The front half of an electronic pipette's head carries display, keys and circuit board, and keeps drops and 70% ethanol out. In mm from the point where the handle's axis meets the display plane (x across, v up the slope, w outward), it meets a window frame 50 wide, from v 12.5 to 48.5, underside at w −2.3; a 40 × 30 display at v 29; the board at w −6.7, screws at (±11, −2) and (±11, 52.5), with a 2.2 thick mat under the keys and an 8.4 × 2.9 charging socket at its upper edge; a rocker's 2 mm axle at v −1, w −3.5; the rear shell at w −3.2 and, down the neck, 1.5 behind the handle's axis; the battery lid's screws at (±18.8, 49.5); and the handle's deck, 39.3 down the axis, which leans 30° to w, screws at x ±13.3, 5 in front of the axis. Through the neck an ejector skirt slides 14 mm, at radii of 14.7 to 16.4, up to 51.4° either side of the front; yearly need is 20,000.

Most of what this shell holds faces the display plane, so it is moulded with the tool opening square to that plane. Window recess, key openings and board bosses then need no slides. The two screw holes for the handle's deck stand at 30° to the pull and are drilled afterwards. The material is PC-ABS with 1.8 mm walls; repeated wiping with ethanol is to be tested. On either side of the neck, just in front of the seam, a solid strip would be about 4 mm thick over some 20 mm of height, more than twice the wall, and would show sink marks. Both strips are therefore cored from inside, along the pull, to 1.8 mm at the front and 2.9 mm at the side, where the seam's lip has its root. With less left at the side, the lip would hold the core fast; it is only 0.7 mm thick, because a thicker one would need a thicker side. Slight sink marks may remain there, and at the seam's bend, where the lip's root makes the wall about 2.6 mm thick. They are to be judged on the first mouldings.

Four features keep drops out:
- a ledge all round at w −2.3, on which the window frame is bonded
- a wall round the keys that ends at w −4.75, so it presses 0.25 mm into the mat
- a lip that enters the rear shell by 1.1 mm
- a collar that closes round the charging socket.

The lip has no gap where the seam bends from the head to the neck: from the keys' wall it runs on round the bend, 1.1 mm deep. Without it the shells would only butt there for about 13 mm on each side, and drops could enter. It also runs down to the neck's end, or the shells would butt again over the lowest 5 mm. Just in front of its lower end the collar's wall is 2.8 mm thick, so that the core comes out. Beside the key mat the lip's edge thins to about 0.3 mm, over some 3 mm, to clear the mat.

Two forks with 2.2 mm slots hold the rocker's axle. The neck's slot runs from radius 14.35 to 16.7 mm, about 0.3 mm clear of the skirt on either face.

CAD program (build123d, mm):

```python
"""Front shell. The origin lies on the handle's axis, 278.5 mm below the brief's datum; z runs up the axis and y to the back. FACE has the brief's x, v and w."""

import math
from functools import cache
from build123d import *

WALL, DRAFT, PLAY = 1.8, 0.6, 0.2
PILOT_D = 1.8
BOSS_D = 4.6
DECK = 239.2
FRONT_SCREWS = [(-13.3, -5), (13.3, -5)]
FOOT_DEPTH = 4.6
NECK_R, COLLAR_TOP, CEILING, BAND_Y = 20.5, 244.5, 242.5, -3
RECESS_R = 14.35
RECESS_ANGLE = 54
SLOT_R = 16.7
SLOT_ANGLE = 52
SLOPE = 30
FACE = Plane((0, 0, 278.5)).rotated((SLOPE, 0, 0))
CROWN_R, CROWN_AT, STERN_R, STERN_AT = 350, (0, 25, 1.1), 60, 1.5
SEAM_Y, SEAM_W, SEAM_BEND = 1.5, -3.2, 16
CHEEKS = [(15.9, -3.7), (20.3, 1.5), (23.2, 6.2), (25.4, 11.3), (26.7, 19), (27, 28), (26.5, 39), (24.8, 49), (22, 60)]  # from the chin, seen from above
CHEEKS_INSIDE = [(14.3, -2.6), (18.5, 2.2), (21.7, 7), (23.8, 11.9), (24.9, 19), (25.2, 28), (24.7, 39), (23, 49), (20.2, 60)]
LID_W = -10.7
LID_SCREWS = [(-18.8, 49.5), (18.8, 49.5)]
WINDOW_EDGE = [(23.6, 12.5), (25, 29), (24.2, 44), (0, 48.5)]
LCD_SIZE = (40, 30, 4)
LCD_V = 29
SIDE_KEY = [(8.7, 9, 1.2), (15, 9.7, 12), (22, 8.3, 1), (18, 4.6, 6), (9.8, 2.4, 2)]  # corners and their radii
ROCKER = [(0, -11.7, 18), (6.7, -10.1, 1.4), (3, -0.8, 6), (7, 5.2, 2.6), (3.8, 9.1, 4.5)]
ROCKER_V = -1
AXLE_D = 2
BOARD_W = -6.7
SOCKET_SIZE = (8.4, 2.9)
NOTCH_W = 10.6
BOARD_SCREWS = [(-11, -2), (11, -2), (-11, 52.5), (11, 52.5)]
KEY_WELL = [(5.5, -13), (7.9, -11), (11.5, -2.4), (20, 2.9), (21.9, 6.7), (23.4, 12.2)]  # a wall round the keys, sealed by the mat
MAT_T = 2.2
MAT_SQUEEZE = 0.25
LIP = [(23.3, 11.5), (24.3, 16.5), (25, 25), (25, 35), (24.4, 45), (23.1, 53.4), (21.7, 55), (16, 57.05), (8, 58.75), (2, 59.25)]
LIP_H, LEDGE_W = 1.1, -2.3  # the lip enters the rear shell; the display frame is bonded all round on the ledge
NECK_LIP = [(18.4, -18.5), (18.4, -2.3), (18.7, -0.5), (19.55, 1.7), (20.65, 4), (21.4, 5.8)]  # its outer face from the neck's end round the bend, x and v
AXLE_W = BOARD_W + MAT_T + AXLE_D / 2
BASE = (Align.CENTER, Align.CENTER, Align.MIN)
TOP = (Align.CENTER, Align.CENTER, Align.MAX)
DOWN = [0, 0, -1]


def both_sides(half):
    """A symmetric outline from its right half."""
    return [*half, *[(-x, *rest) for x, *rest in reversed(half) if x]]


def front_wedge(half_angle):
    corner = Vector(0, -25).rotate(Axis.Z, half_angle)
    return Polygon(*both_sides([(0, 0), (corner.X, corner.Y), (corner.X, -25)])[::-1], align=None, mode=Mode.PRIVATE)


def sector(inner, outer, low, high, middle, half_angle):
    with BuildPart() as part:
        with BuildSketch(Plane.XZ.rotated((0, 0, middle - half_angle))):
            with Locations((inner, low)):
                Rectangle(outer - inner, high - low, align=Align.MIN)
        revolve(axis=Axis.Z, revolution_arc=2 * half_angle)
    return part.part


def crown(depth):
    """All that lies deeper than this under the domed face, in FACE."""
    with BuildPart() as dome, Locations(Vector(CROWN_AT) - Vector(0, 0, CROWN_R)):
        Sphere(CROWN_R - depth, rotation=(0, 90, 0))
    return dome.part


def stern(inset, lean):
    """Rounds off the far end of the head; it leans in under the seam by lean."""
    with BuildPart() as part, Locations(FACE):
        with Locations((0, STERN_AT, SEAM_W + STERN_R * math.tan(math.radians(lean)))):
            Sphere(STERN_R / math.cos(math.radians(lean)) - inset, rotation=(0, 0, -90))
    return part.part


def behind_seam(shift=0):
    """The side of the seam on which the rear shell lies."""
    bend = FACE.origin.Z + (SEAM_W - shift) / math.cos(math.radians(SLOPE)) + (SEAM_Y + shift) * math.tan(math.radians(SLOPE))
    far = (SEAM_Y + shift + 100, bend + 100 * math.tan(math.radians(SLOPE)))
    with BuildPart() as part:
        with BuildSketch(Plane.YZ) as side:
            Polygon((SEAM_Y + shift, 200), (far[0], 200), far, (SEAM_Y + shift, bend), align=None)
            fillet(side.vertices().sort_by(Axis.Y)[-2], SEAM_BEND - shift)
        extrude(amount=60, both=True)
    return part.part


def is_sphere(face):
    return face.geom_type == GeomType.SPHERE


def stern_edges(part):
    """Where the stern meets the flowing sides."""
    sides = [edge for face in part.faces() if face.geom_type in (GeomType.BSPLINE, GeomType.EXTRUSION) for edge in face.edges()]
    return [edge for edge in part.faces().filter_by(is_sphere).edges() if edge in sides]


def cheek_outline(inset=0):
    """The front shell from above: a round chin that widens to the display."""
    corner = Vector(0, inset - RECESS_R).rotate(Axis.Z, RECESS_ANGLE)
    with BuildSketch() as outline:
        with BuildLine():
            side = Spline(corner, *(CHEEKS_INSIDE if inset else CHEEKS), tangents=((-corner.Y, corner.X), (-0.3, 1)))
            other = mirror(about=Plane.YZ).edge()
            ThreePointArc(corner, (0, inset - RECESS_R), other @ 0)
            Line(side @ 1, other @ 1)
        make_face()
    return outline.sketch


@cache
def cheek_body(inset):
    with BuildPart() as body:
        with BuildSketch(Plane.XY.offset(DECK - inset)):
            add(cheek_outline(inset))
        extrude(amount=80)
        add(behind_seam(3 + inset), mode=Mode.SUBTRACT)
        split(bisect_by=FACE.offset(2), keep=Keep.BOTTOM)
        add(stern(inset, -4), mode=Mode.INTERSECT)
        fillet(stern_edges(body.part), 5 - inset)
        add(FACE * crown(inset), mode=Mode.INTERSECT)
        if not inset:
            fillet(body.faces().filter_by(is_sphere).sort_by(SortBy.AREA)[-1].edges(), 1.3)
    return body.part


def window_outline(grow):
    low, side, high, apex = (Vector(point) + Vector(way) * grow for point, way in zip(WINDOW_EDGE, ((0.9, -1), (1, 0), (0.9, 0.9), (0, 1))))
    with BuildSketch() as outline:
        with BuildLine():
            ThreePointArc(low, side, high)
            ThreePointArc(*[(-point.X, point.Y) for point in (low, side, high)])
            ThreePointArc(high, apex, (-high.X, high.Y))
            Line(low, (-low.X, low.Y))
        make_face()
        fillet(outline.vertices(), 0.8 + grow)
    return outline.sketch


def key_outline(corners, grow):
    with BuildSketch() as outline:
        with BuildLine():
            FilletPolyline(*[c[:2] for c in corners], radius=[c[2] for c in corners], close=True)
        make_face()
        if grow:
            offset(amount=grow)
    return outline.sketch


def side_key_outline(side, grow):
    return key_outline([(side * x, v, radius) for x, v, radius in SIDE_KEY], grow)


def rocker_outline(grow):
    return key_outline(both_sides(ROCKER), grow)


def inset_outline(half, inset):
    with BuildSketch() as outline:
        Polygon(*both_sides(half), align=None)
        if inset:
            offset(amount=-inset, kind=Kind.INTERSECTION)
    return outline.sketch


def front_openings():
    with BuildPart() as holes:
        with BuildSketch(FACE.offset(3)):
            add([side_key_outline(-1, PLAY), side_key_outline(1, PLAY), rocker_outline(0.3)])
            with Locations((0, LCD_V)):
                Rectangle(LCD_SIZE[0] + 2 * PLAY, LCD_SIZE[1] + 2 * PLAY)
        extrude(amount=-6.4)
        with BuildSketch(FACE.offset(LEDGE_W)):
            add(window_outline(0.1))
        extrude(amount=5)
    return holes.part


def front_walls():
    # Under the face: the window's ledge, the keys' well, the lip along the seam, and a collar that shuts the notch round the socket
    with BuildPart() as above:
        with BuildSketch(FACE.offset(SEAM_W)):
            add(inset_outline(LIP, -0.8))
            add(inset_outline(LIP, 1), mode=Mode.SUBTRACT)
            add(window_outline(1.1))
            for side in (-1, 1):
                with Locations((side * 22.6, 8.5)):
                    Rectangle(1.4, 7, rotation=-17 * side)
        extrude(amount=4)
    with BuildPart() as walls:
        with BuildSketch(FACE.offset(SEAM_W)):
            add(inset_outline(LIP, 0))
            add(inset_outline(LIP, 1), mode=Mode.SUBTRACT)
        extrude(amount=-LIP_H)
        with BuildSketch(FACE.offset(BOARD_W)), Locations((0, STERN_AT + STERN_R)):
            Rectangle(NOTCH_W - 0.3, 6)
        extrude(amount=SEAM_W - BOARD_W, taper=-1)
        with Locations(FACE.offset(BOARD_W)), Locations((0, STERN_AT + STERN_R)):
            Box(SOCKET_SIZE[0], 10, SOCKET_SIZE[1], align=BASE, mode=Mode.SUBTRACT)
        add(stern(0.05, 12), mode=Mode.INTERSECT)
        rim = FACE.offset(BOARD_W + MAT_T - MAT_SQUEEZE)
        extrude(rim * inset_outline(KEY_WELL, 0), 5, taper=-DRAFT)
        extrude(rim * inset_outline(KEY_WELL, 0.9), 5, taper=DRAFT, mode=Mode.SUBTRACT)
        add(above.part)
        add(FACE * crown(WALL - 0.3), mode=Mode.INTERSECT)
    return walls.part


def neck_strips(shift):
    """Strips 1.2 wide along the neck's seam and round its bend, square to the display, so that the core comes out."""
    outline = [(x + shift, v) for x, v in NECK_LIP] + [(x + shift - 1.2, v) for x, v in reversed(NECK_LIP)]
    with BuildPart() as strips:
        with BuildSketch(FACE):
            for side in (-1, 1):
                Polygon(*[(side * x, v) for x, v in outline][::side], align=None)
        extrude(amount=40, both=True)
    return strips.part


with BuildPart() as collar:
    with BuildSketch(Plane.YZ) as side:
        Polygon((-22, DECK), (10, DECK), (10, 282.5), (BAND_Y, 272), (BAND_Y, COLLAR_TOP), (-22, COLLAR_TOP), align=None)
        fillet(side.vertices().sort_by_distance((BAND_Y, COLLAR_TOP))[0], 2)
        fillet(side.vertices().sort_by_distance((BAND_Y, 272))[0], 17)
    extrude(amount=22, both=True)
    Cylinder(NECK_R, 290, align=BASE, rotation=(0, 0, 90), mode=Mode.INTERSECT)
    fillet([e for e in collar.edges() if e.bounding_box().min.Z > DECK + 1 and e.bounding_box().min.Y < 9], 1)
steep = Vector(DOWN).rotate(Axis.X, SLOPE + 2)  # the collar is cored square to the display, with draft
with BuildPart() as wedge:
    with BuildSketch(Plane.XY.offset(COLLAR_TOP)):
        add(front_wedge(SLOT_ANGLE))
    extrude(amount=8, dir=steep)
with BuildPart() as feet:
    with BuildSketch(Plane.XY.offset(DECK)) as soles, Locations(*FRONT_SCREWS):
        Circle(BOSS_D / 2)
    extrude(amount=10)
    split(bisect_by=Plane((0, -2.6, CEILING + 0.3)).rotated((-SLOPE - 32, 0, 0)), keep=Keep.BOTTOM)
    extrude(soles.sketch, 5, dir=-steep)
    add(wedge.part, mode=Mode.SUBTRACT)
with BuildPart() as hollows:  # core out both sides of the neck
    with BuildSketch(Plane.XY.offset(CEILING - 1)):
        Polygon(*both_sides([(17.55, BAND_Y + WALL), (17.65, 4)]), align=None)
    extrude(amount=30)
    split(bisect_by=Plane((0, BAND_Y + WALL, 264)).rotated((73, 0, 0)), keep=Keep.BOTTOM)
with BuildPart() as lip:
    add(neck_strips(0))
    add(behind_seam(LIP_H), mode=Mode.SUBTRACT)
with BuildPart() as seam:  # cuts the shell off at the seam, but leaves the neck's lip
    add(behind_seam())
    add(lip.part, mode=Mode.SUBTRACT)
with BuildPart() as room:
    add(cheek_body(WALL))
    with Locations((0, 0, CEILING)):
        Cylinder(NECK_R - WALL, 5, align=TOP, rotation=(0, 0, 90))
    add(hollows.part)
    add(neck_strips(0.5), mode=Mode.SUBTRACT)  # leaves the neck's lip 0.7 thick, with its root in the wall
    extrude(FACE.offset(BOARD_W + MAT_T) * inset_outline(KEY_WELL, 0.25), -3)  # keeps the lip off the key mat
    add(sector(RECESS_R, SLOT_R, CEILING, COLLAR_TOP, -90, 90) & wedge.part)  # slot for the skirt
    add(feet.part, mode=Mode.SUBTRACT)
with BuildPart() as shell:
    add(cheek_body(0))
    add(collar.part)
    add(seam.part, mode=Mode.SUBTRACT)
    add(room.part, mode=Mode.SUBTRACT)
    with Locations(*[(x, y, DECK) for x, y in FRONT_SCREWS]):
        Hole(PILOT_D / 2, FOOT_DEPTH)
    add(front_walls())
    add(front_openings(), mode=Mode.SUBTRACT)
    for places, depth in ((BOARD_SCREWS, BOARD_W), (LID_SCREWS, LID_W + WALL)):  # bosses
        with BuildSketch(FACE.offset(depth)), Locations(*places):
            Circle(BOSS_D / 2)
        extrude(amount=-1.1 - depth, taper=-1)
        with BuildSketch(FACE.offset(depth)), Locations(*places):
            Circle(PILOT_D / 2 + 0.04)
        extrude(amount=-1.2 - depth, taper=DRAFT, mode=Mode.SUBTRACT)
    forks, fork_end = [(-5.9, ROCKER_V), (5.9, ROCKER_V)], FACE.offset(AXLE_W - AXLE_D / 2 + 0.1)  # for the rocker
    with BuildSketch(fork_end), Locations(*forks):
        Rectangle(1.5, 4.8)
    extrude(amount=3.3, taper=-DRAFT)
    with Locations(fork_end), Locations(*forks):
        Box(2, AXLE_D + PLAY, AXLE_D - 0.05, align=BASE, mode=Mode.SUBTRACT)

result = shell.part
```
